Carries a vehicle's drivers and switchgear as one unit, lowered into the hull, and passes their heat to the floor. 20 a year.

Position x runs back from the front floor tube's axis, y from the centreline.

- Aluminium floor tubes, 40 wide, run across at x 0 and 415. M6 nuts at y ±270 in both; heads 13 across, 1.5 high.
- M5 fixings, as centre x/y, then hole pitch:
  - drivers 85/±150, 174x100
  - converter 85/0, 124x0
  - contactor 355/-200, 0x76
  - main fuse 375/-70, 0x116
  - small fuse 255/-165, 74x0
  - resistor 245/-235, 60x0
  - precharge relay 320/-85, 0x84
  - release relay 190/0, 0x124
  - radio 255/-90, 0x100
  - control case 315/150, 186x0, a stiff box that can span a gap
- Each driver sheds 40 W on level ground. Its foot is 188 x 130.

The heat has to reach the tubes, so the plate lies flat on both, bedded in heat paste. The nut heads would hold it off, so 14 mm holes go round them and large washers clamp it down.

I use 5052 aluminium, 6 mm thick, which also gives the M5 screws enough thread. Each driver's foot already overlaps the front tube. From its far edge, 159 mm away, 40 W make about 40 x 0.159 / (2 x 138 x 0.006 x 0.13) = 30 K. Long climbs shed more and need moving air as well; that is to be tested.

Metal stays only where something stands or heat flows. Over the tubes the plate is 570 wide; between them it narrows to y -252 and 222, just outside the contactor's and drivers' screws. Under the control case a bay 160 long is cut away, and the case bridges it.

The laser cuts the outline; the 26 screw holes are drilled and tapped in a jig.

The model, in build123d:

```python
"""Heat plate. Here the front floor tube's axis is at x = -615, not 0; z = 0 is the top of the tubes."""

from functools import cache
from build123d import *

TUBE = 40
FLOOR_NUT_Y = 270
AXLE_X = (-615, 885)
TRAY_X, TRAY_T = (AXLE_X[0], -200), 6  # flat on these two floor tubes
TRAY_WAIST, TRAY_BAY = (-252, 222), 160  # its edges between the tubes; the length of the bay that the control case bridges
DRIVER_AT, DRIVER_HOLES = [(-530, -150), (-530, 150)], (174, 100)
CONVERTER_AT, CONVERTER_HOLES = (-530, 0), (124, 0)
CONTACTOR_AT, CONTACTOR_HOLES = (-260, -200), (0, 76)
FUSE_AT, FUSE_HOLES = (-240, -70), (0, 116)
SMALL_FUSE_AT, SMALL_FUSE_HOLES = (-360, -165), (74, 0)
RESISTOR_AT, RESISTOR_HOLES = (-370, -235), (60, 0)
PRECHARGE_AT, PRECHARGE_HOLES = (-295, -85), (0, 84)
RELEASE_AT, RELEASE_HOLES = (-425, 0), (0, 124)
RADIO_AT, RADIO_HOLES = (-360, -90), (0, 100)
CASE_AT = (-300, 150)
CASE_HOLES = (186, 0)
SIDES = (-1, 1)


def corners(dx, dy, at=(0, 0)):
    """A rectangular hole pattern; two holes if one pitch is 0."""
    return sorted({(at[0] + i * dx / 2, at[1] + j * dy / 2) for i in SIDES for j in SIDES})


TRAY_HOLES = [p for at, pitch in [*((a, DRIVER_HOLES) for a in DRIVER_AT), (CONVERTER_AT, CONVERTER_HOLES), (CONTACTOR_AT, CONTACTOR_HOLES), (FUSE_AT, FUSE_HOLES),
                                  (SMALL_FUSE_AT, SMALL_FUSE_HOLES), (RESISTOR_AT, RESISTOR_HOLES), (PRECHARGE_AT, PRECHARGE_HOLES), (RELEASE_AT, RELEASE_HOLES),
                                  (RADIO_AT, RADIO_HOLES), (CASE_AT, CASE_HOLES)] for p in corners(*pitch, at)]


@cache
def make_heat_plate():
    """Carries the drivers and the switchgear. It is bedded on the floor tubes with heat paste, and passes their heat to the belly."""
    with BuildPart() as plate:
        with BuildSketch():
            with Locations((sum(TRAY_X) / 2, 0)):
                RectangleRounded(TRAY_X[1] - TRAY_X[0] + TUBE, 2 * FLOOR_NUT_Y + 30, 10)
                with Locations(*corners(TRAY_X[1] - TRAY_X[0], 2 * FLOOR_NUT_Y)):
                    Circle(14 / 2, mode=Mode.SUBTRACT)  # round the rivet nuts' heads
                with Locations(*[(0, y + s * TUBE) for s, y in zip(SIDES, TRAY_WAIST)]):
                    RectangleRounded(TRAY_X[1] - TRAY_X[0] - TUBE, 2 * TUBE, 10, mode=Mode.SUBTRACT)
            with Locations((TRAY_X[1] - TUBE / 2, 0)):
                RectangleRounded(TRAY_BAY, FLOOR_NUT_Y, 10, align=(Align.MAX, Align.MIN), mode=Mode.SUBTRACT)
            with Locations(*TRAY_HOLES):
                Circle(5 / 2, mode=Mode.SUBTRACT)  # M5
        extrude(amount=TRAY_T)
    return plate.part


result = make_heat_plate()
```
